For the lorry journey, a machine's carriage and platform, about 490 kg together, must be strapped down. Four lashing points are wanted, each on the straight edge of a 9 mm steel plate. Take the datum at that edge, on the plate's underside. Each point takes a shackle with a 12 mm pin, and there is 52 mm of free height below.

Design for 0.8 g of braking, which is just under 3.9 kN, with one point taking all of it if the other straps are slack, pulling along the plate or square to it. The points stay on the machine indoors afterwards, where people reach past them. The yearly number is 160.

A flat tab welded to the plate's edge is the simplest form, and with a flared root it bears the square pull too. It is cut by laser from 10 mm S355, 60 mm wide, 80 mm at the weld, and 36 mm out, with a 14 mm hole for the shackle's pin.

The worst pull is square to the plate. The shackle turns only about its pin and can't swing into that pull, so the strap pulls at the bow, about 45 mm beyond the pin. The hole's centre is 18 mm from the weld, so 3.9 kN acts at 63 mm and gives 246 N m at the root. The joint is only as thick as the 9 mm plate. On a straight tab, 60 mm wide right up to the weld, that is 303 MPa; in S235, which yields at 235, the lug would bend. So it is of S355, and its root flares from 60 mm wide, 12 mm out, to 80 mm at the weld. The program draws the root's edge square; after cutting, it is ground to a bevel from below, and the weld goes through the full 9 mm. The weld and the section across the hole each see about 230 MPa, against 355. For a straight pull outward, 11 mm of steel remains beyond the hole; two shear planes of 110 mm² see about 18 MPa.

The outer corners are rounded to 10 mm and the edges tumbled, since hands and straps pass them. The lug is painted with the platform.

CAD program (build123d, mm):

```python
"""Lashing lug."""

from build123d import *

PLATE = 10
FLOOR_R = 10
LUG_L = 36
LUG_W = 60
LUG_ROOT_L, LUG_ROOT_W = 12, 80  # flares to the weld, which goes through the plate's full 9 mm
LUG_HOLE = 14
UP = (0, 0, 1)
HANGING = (Align.CENTER, Align.CENTER, Align.MAX)


def facing(point, normal=UP):
    return Location(Plane(point, z_dir=normal))


def holes(d, depth, mouths, normal=UP):
    """Holes into a face that looks along normal."""
    with Locations(*[facing(mouth, normal) for mouth in mouths]):
        Cylinder(d / 2, depth, align=HANGING, mode=Mode.SUBTRACT)


with BuildPart() as lug:
    with BuildSketch() as outline:
        Polygon((-LUG_L, -LUG_W / 2), (-LUG_ROOT_L, -LUG_W / 2), (0, -LUG_ROOT_W / 2),
                (0, LUG_ROOT_W / 2), (-LUG_ROOT_L, LUG_W / 2), (-LUG_L, LUG_W / 2), align=None)
        fillet(outline.vertices().group_by(Axis.X)[0], FLOOR_R)
    extrude(amount=PLATE)
    holes(LUG_HOLE, PLATE, [(-LUG_L / 2, 0, PLATE)])

result = lug.part
```
